When an instrument's lid is latched, four springs push up on this part with 50 N each, and it must pass that load to the latch and hinge without giving much, as every millimetre of sag costs 19 N of pressure. Datum is the middle of the hinge axis. The springs bear 2.6 mm above it at x ±57, 74.5 and 118.5 mm ahead, round 4 mm guide screws that slide through. A 6 mm hinge rod runs on the axis, with the hinge's parts up to x ±91. The latch pulls down on a 6 mm shaft 107.5 mm ahead and 6 below, about 91 N a side at x ±99.7, beyond spacers that start at x ±93; a second such shaft lies 129.4 ahead and 7.9 below. The lid's cover sits on top, held by four 2.9 mm screws from below at x ±66, 32.5 and 118.5 mm ahead, and the lid heater's cable is tied under the part at x 0, 32.5 mm ahead. Opened by 93 degrees, the part must meet fixed stops at x ±92, 3 mm ahead of the axis and 8 mm or more below it; 4,000 a year.

The springs push between two sides that hold the shafts, so a channel does the job: a web across the top and a flange down each side. Lasered and bent from 2 mm galvanised steel, it needs no tooling of its own.

The web is 186 mm wide and 114 mm long. With 100 N a side acting 35 mm in from the flanges, bending is 3,500 N mm on 70 mm³ at the guide holes, or 50 MPa. Stress is easy; sag decides. It comes to about 0.5 mm at the springs, and 1.5 mm sheet would give 1.25 mm.

The flanges are 18.6 mm deep and carry both shafts in 6.2 mm holes. Behind the web they run on as tails to the hinge rod, and 13.6 mm past it, where their edges meet the stops. The guide holes are 4.4 mm, so the screws slide freely. Two slots leave a strip for a cable tie.

The part in build123d (millimetres):

```python
"""Lid frame. A steel channel that takes the springs' load to hinge and latch.

The hinge axis runs along x at y 106.5, z 212; ahead is -y and up is +z."""

import math
from build123d import *

CLEAR = 3.4
BLOCK_Y = 10
HINGE = (106.5, 212)
PIVOT = (-1, 206)
OPEN = 93
SHEET = 1.5
ROD_D = 6
FRAME_X, FRAME_Y, FRAME_Z, FRAME_T, TAIL_L = 93, (-30, 84), HINGE[1] + 2.6, 2, 13.5
FRAME_SCREWS = [(x, y) for x in (-66, 66) for y in (-12, 74)]
STOP_R = 22
STOP_AT = 85
GUIDES = [(x, BLOCK_Y + y) for x in (-57, 57) for y in (-22, 22)]
GUIDE_D = 4
LID_TIE_Y = 74


def tan(degrees):
    return math.tan(math.radians(degrees))


def polar(radius, degrees):
    """(y, z) from a pivot, at an angle from straight down toward the tail."""
    return radius * math.sin(math.radians(degrees)), -radius * math.cos(math.radians(degrees))


def rod(at, d, z0, z1):
    return Solid.make_cylinder(d / 2, z1 - z0, Plane((*at[:2], z0)))


def bent(points, t=SHEET):
    """The section of a sheet that lies left of a line of corners; all bends have an inside radius of t."""
    left = [Vector(a[1] - b[1], b[0] - a[0]).normalized() for a, b in zip(points, points[1:])]
    with BuildSketch() as section:
        with BuildLine():
            for skin_at in (0, t):
                start = left[0] * skin_at + points[0]
                for corner, a, b in zip(points[1:], left, left[1:]):
                    reach = 2 * t if a.cross(b).Z > 0 else -t
                    centre = (a + b) * reach / (1 + a.dot(b)) + corner
                    bend = ThreePointArc(*(centre - n * (reach - skin_at) for n in (a, (a + b).normalized(), b)))
                    Line(start, bend @ 0)
                    start = bend @ 1
                Line(start, left[-1] * skin_at + points[-1])
            for k in (0, -1):
                Line(points[k], left[k] * t + points[k])
        make_face()
    return section.face()


top, (front, back), foot = FRAME_Z + FRAME_T, FRAME_Y, PIVOT[1] - 8
stop = [Vector(reach * tan(1) - 3, -reach).rotate(Axis.Z, OPEN) + HINGE for reach in (6.5, TAIL_L)]
with BuildPart() as frame:
    add(Solid.extrude(Plane.XZ.offset(-front) * bent([(FRAME_X, foot), (FRAME_X, top), (-FRAME_X, top), (-FRAME_X, foot)], FRAME_T), (0, back - front, 0)))
    with BuildSketch(Plane.YZ.offset(FRAME_X - FRAME_T), Plane.YZ.offset(-FRAME_X)):  # carries the hinge; its tail is the lid's stop
        y, z = HINGE
        Polygon((back - 1, foot), (y - 13, foot), (y - 9, z - 7), (y + 1, z - 7), *stop, (y + TAIL_L - 1, z + 4), (y + 2, z + 7), (back + 6, z + 7), (back + 2.5, z), (back - 1, z), align=None)
        with Locations(HINGE):
            Circle(ROD_D / 2 + 0.1, mode=Mode.SUBTRACT)
    extrude(amount=FRAME_T)
    add([rod(at, GUIDE_D + 0.4, FRAME_Z, top) for at in GUIDES] + [rod(at, CLEAR, FRAME_Z, top) for at in FRAME_SCREWS], mode=Mode.SUBTRACT)
    with BuildSketch(Plane.XY.offset(FRAME_Z)):  # a bridge for a cable tie
        with Locations((-4, LID_TIE_Y), (4, LID_TIE_Y)):
            SlotOverall(7, 3, rotation=90)
    extrude(amount=FRAME_T, mode=Mode.SUBTRACT)
    with BuildSketch(Plane.YZ):
        with Locations(PIVOT), Locations((0, 0), polar(STOP_R, -STOP_AT)):
            Circle(ROD_D / 2 + 0.1)
    extrude(amount=FRAME_X, both=True, mode=Mode.SUBTRACT)

result = frame.part
```
